Under the mast of a driverless forklift a level sill spans the two front legs. A cross plate is wanted below it, to prop the sill and lead cables forward. Measure y from the truck's middle, heights from the floor and x back from the load axle.

- Legs: inner faces at y = ±425. Sill: underside at height 250. All are welded together.
- The mast presses on the sill with 15 kN at y = -382 and again at y = 382.
- A scanner in front reaches back to x = 118; the wall behind starts at x = 230, and cables need at least 70 mm to turn in between.
- Cables cross at height 200, at y = 0, 145 and ±380, each in a 50 mm grommet.
- The lower edge stays at least 100 above the floor.

Yearly need: 150.

This is a prop with holes in it, so a flat piece of S355 plate is enough: 850 mm long, 145 mm high and 20 mm thick, laser-cut. It stands with its front face at x = 125, 7 mm behind the scanner, which leaves 85 mm behind it for the cables.

The weakest place is at the outer holes, right under the mast's load. There the plate keeps 145 - 50 = 95 mm of height, so 15,000 / (95 x 20) = 8 N/mm² of shear.

Four holes are asked for. A fifth at y = -145 makes the plate symmetrical from end to end, so either face may look forward, and it is a spare way for a later cable. The plate can still be welded in upside down, which would put the holes at height 155 instead of 200. So the upper edge, the one 25 mm from the holes, must be marked before welding. The lower edge is at 105 mm.

The model, in OpenSCAD:

```openscad
// Apron, drawn flat: x here is the brief's y, y is the height above the floor, and z runs back from the front face at the brief's x = 125.

$fn = 96;

plate = 20;
base_z = 75;
base_t = 30;
floor_z = base_z + base_t;
duct_d = 50;
low_duct_z = 200;
apron_hole_ys = [-380, -145, 0, 145, 380];
leg_y = 450;
leg_t = 25;
sill_t = 25;
foot_z = 275;
eps = 0.01;

module rectangle(x0, x1, y0, y1) {
    translate([x0, y0]) square([x1 - x0, y1 - y0]);
}

difference() {
    linear_extrude(plate)
        rectangle(leg_t - leg_y, leg_y - leg_t, floor_z, foot_z - sill_t);
    for (y = apron_hole_ys)
        translate([y, low_duct_z, -eps])
            cylinder(d = duct_d, h = plate + 2 * eps);
}
```
